Background: the main wheels of a 21 kg unmanned aircraft sit on one springy metal bow, bolted up under its belly. This plate takes the bow's load into two upright frames.

Requirements, with lengths from the rear face of the front frame:
- The frames are 104 mm apart and 6 mm thick, with slots for 20 mm tabs at ±32 mm.
- The shell leaves about 78 mm each side of the middle at the rear frame.
- Four M6 bolts come from below at 29 and 67, 50 mm each side of the middle. They must screw in with no access from above.
- A 3 g landing pushes up with 626 N, at 62. On one wheel it is 313 N, 344 mm from the middle.
- Petrol may drip on it.

A landing presses the bow up against this plate, so it works as a short beam between the frames. I make it from 9 mm plywood, laser cut and varnished against fuel, about 154 mm wide to use the room in the shell.

With all 626 N taken at mid-span, the moment is 626 × 104 / 4 = 16.3 N·m. Across the bolt holes the section modulus is 139 × 9² / 6 = 1,880 mm³, giving 9 MPa.

A landing on one wheel levers the bow about the plate's edge and pulls on the far bolts: 313 × 267 / 127 = 658 N, or 329 N each. The four 7.5 mm holes therefore take T-nuts from above, whose flanges pull down on the wood. They also stay put when the bow is unbolted.

The same landing presses the plate's near edge up with 313 + 658 = 971 N, and this is its worst bending. Taken at mid-span by the near half alone, it is 971 × 104 / 4 = 25.2 N·m on 69.5 × 9² / 6 = 938 mm³, or 27 MPa. Birch plywood with its face grain fore and aft bears about 40 MPa, so the plate must be cut from that.

Two tabs at each end pass through the frames and carry the load in shear.

The part in CadQuery (millimetres):

```python
"""Main gear plate.

x runs aft from the aircraft's nose: the front frame's rear face is at x = 1193. y = 0 is the middle, and the plate's underside is z = 0.
"""

import cadquery as cq

PLY_THICK = 6
PLY_FIREWALL = 9
T_NUT_BARREL = {5: 6.5, 6: 7.5}
TANK_FRAME_X = 1190
REAR_FRAME_X = 1300
TAB = 20
BOW_X = 1241
BOW_BOLTS = [(x, y) for x in (-19, 19) for y in (-50, 50)]
HALF_WIDTH = 77  # clears the pod's wall at the plate's aft edge

GEAR_TABS = (-32, 32)

fore, aft = TANK_FRAME_X + PLY_THICK / 2, REAR_FRAME_X - PLY_THICK / 2
middle = (fore + aft) / 2

plate = (
    cq.Workplane("XY")
    .moveTo(middle, 0)
    .rect(aft - fore, 2 * HALF_WIDTH)
    .extrude(PLY_FIREWALL)
    .pushPoints([(middle, y) for y in GEAR_TABS])
    .rect(aft - fore + 2 * PLY_THICK, TAB)
    .extrude(PLY_FIREWALL)
    .pushPoints([(BOW_X + x, y) for x, y in BOW_BOLTS])
    .circle(T_NUT_BARREL[6] / 2)
    .cutBlind(PLY_FIREWALL)
)

result = plate
```
